A glider's wing can't be screwed to its thin pressure tube, so this part carries it from two solid rings in the hull. One is fitted on each side.

Positions run aft from the front ring's screw, and outward from the rings' flats:
- Rings: each has a flat 13 mm wide and one M5 thread 11 mm deep. The second is 256 mm aft.
- Between and beyond the flats the painted tubes stand 1.5 mm proud. They must not be touched.
- Wing: a flat plate 4 mm thick, lying level on top of this part, with four M4 screws at 135.5, 185.5, 235.5 and 269.5 mm, all 14 mm out.
- The wing's upper face is 11 mm above the line of the ring screws.

Lift is under 2 N a wing; knocks in the boat are harder. It lives in seawater. One design for port and starboard is wanted: 100 a year.

I make it a straight bar of 6061-T6, 294 mm long, 19 mm wide and 14 mm high, milled and hard anodised. The height puts the wing's underside 7 mm above the ring screws and its upper face at 11 mm, as asked.

Two pads, 12.4 mm wide and 2 mm high, reach in to the rings' flats. They hold the bar 0.5 mm clear of the tubes and fit between the tube ends with 0.3 mm a side.

The M5 screws sit in counterbores 9.5 mm wide and 6 mm deep. An M5 × 25 screw then has 10 mm in the ring, and 2.25 mm of metal stays above and below each counterbore.

The wing's M4 threads run right through the 14 mm. That gives them ample length, and it lets the same bar be turned over for the other side. The outer corners are rounded 6 mm, so that lines and weed slide off.

The model, in build123d:

```python
"""Wing rail, as it lies to starboard. x runs aft from the bar's front end, 12.5 ahead of the front ring's screw; y runs outward from the bar's inner face, 2 out from the rings' flats; z runs up from the line of the ring screws."""

from itertools import chain
from typing import NamedTuple
from build123d import *

class Bore(NamedTuple):
    """A hole from its mouth. kind: drill, flat (flat-bottomed), ream or tap; a blind hole's depth is that of its fit or thread; sink: across its countersink."""
    at: tuple
    way: tuple
    d: float
    depth: float
    kind: str = "drill"
    through: bool = False
    fine: float = 0
    sink: float = 0

    @property
    def pitch(self):
        return self.fine or COARSE[self.d]

    @property
    def pilot(self):
        """Diameter and depth of the drill that goes before a tap or a reamer."""
        d, beyond = (round(self.d - self.pitch, 2), 2 * self.pitch) if self.kind == "tap" else (round(self.d - (0.15 if self.d <= 13 else 0.25), 2), 1)
        return d, self.depth + (0 if self.through else beyond)


def holes(points, z, way, d, depth, kind="drill", through=False, fine=0, sink=0):
    """Like holes along z, with their mouths at that height."""
    return [Bore((x, y, z), (0, 0, way), d, depth, kind, through, fine, sink) for x, y in points]


DOWN = -1
COARSE = {2.5: 0.45, 3: 0.5, 4: 0.7, 5: 0.8, 6: 1, 8: 1.25}  # ISO 261 pitches
CLEAR = {2.5: 2.9, 3: 3.4, 4: 4.5, 5: 5.5, 6: 6.6, 8: 9}  # ISO 273 clearance holes
NOSE_L, LONG_TUBE_L, BAY_TUBE_L, BAND = 225, 475, 243, 13
FRONT_BAND_X = NOSE_L + LONG_TUBE_L
BAY_X = FRONT_BAND_X + BAND
AFT_BAND_X = BAY_X + BAY_TUBE_L
FLAT_R = 105
WING_ROOT_Y = 112
WING_X = 816
WING_BOLTS = [(x, 7) for x in (26, 76, 126, 160)]
RAIL_X, RAIL_L, RAIL_W, RAIL_H, RAIL_PAD = 694, 294, 19, 14, 2
RAIL_Y = FLAT_R + RAIL_PAD
RAIL_PADS = [x + BAND / 2 - RAIL_X for x in (FRONT_BAND_X, AFT_BAND_X)]
RAIL_TAPS = holes([(WING_X + x - RAIL_X, WING_ROOT_Y + y - RAIL_Y) for x, y in WING_BOLTS], RAIL_H / 2, DOWN, 4, RAIL_H, "tap", True)
RAIL_SINK, RAIL_PAD_W, RAIL_END_R = 6, BAND - 0.6, 6
RAIL_SINKS = [Bore((x, RAIL_W, 0), (0, -1, 0), 9.5, RAIL_SINK, "flat") for x in RAIL_PADS]
RAIL_HOLES = [Bore((x, RAIL_W - RAIL_SINK, 0), (0, -1, 0), CLEAR[5], RAIL_W - RAIL_SINK + RAIL_PAD, through=True) for x in RAIL_PADS]
HIGH = (Align.CENTER, Align.CENTER, Align.MAX)


def seats(*patterns):
    """A place at the mouth of each hole, with z pointing out of it."""
    return [Location(Plane(hole.at, z_dir=-Vector(hole.way))) for hole in chain(*patterns)]


def drill(*patterns):
    """Cuts holes into the part that is being built."""
    for hole in chain(*patterns):
        with Locations(*seats([hole])):
            Cylinder(hole.d / 2, hole.depth, align=HIGH, mode=Mode.SUBTRACT)
            if hole.kind in ("tap", "ream") and not hole.through:
                Cylinder(hole.pilot[0] / 2, hole.pilot[1], align=HIGH, mode=Mode.SUBTRACT)
            if hole.sink:
                Cone(0, hole.sink / 2, hole.sink / 2, align=HIGH, mode=Mode.SUBTRACT)


with BuildPart() as rail:
    with BuildSketch() as plan:
        Rectangle(RAIL_L, RAIL_W, align=Align.MIN)
        fillet(plan.vertices().group_by(Axis.Y)[-1], RAIL_END_R)
        with Locations(*[(x, 0) for x in RAIL_PADS]):
            Rectangle(RAIL_PAD_W, RAIL_PAD, align=(Align.CENTER, Align.MAX))
    extrude(amount=RAIL_H / 2, both=True)
    drill(RAIL_TAPS, RAIL_SINKS, RAIL_HOLES)

result = rail.part
```
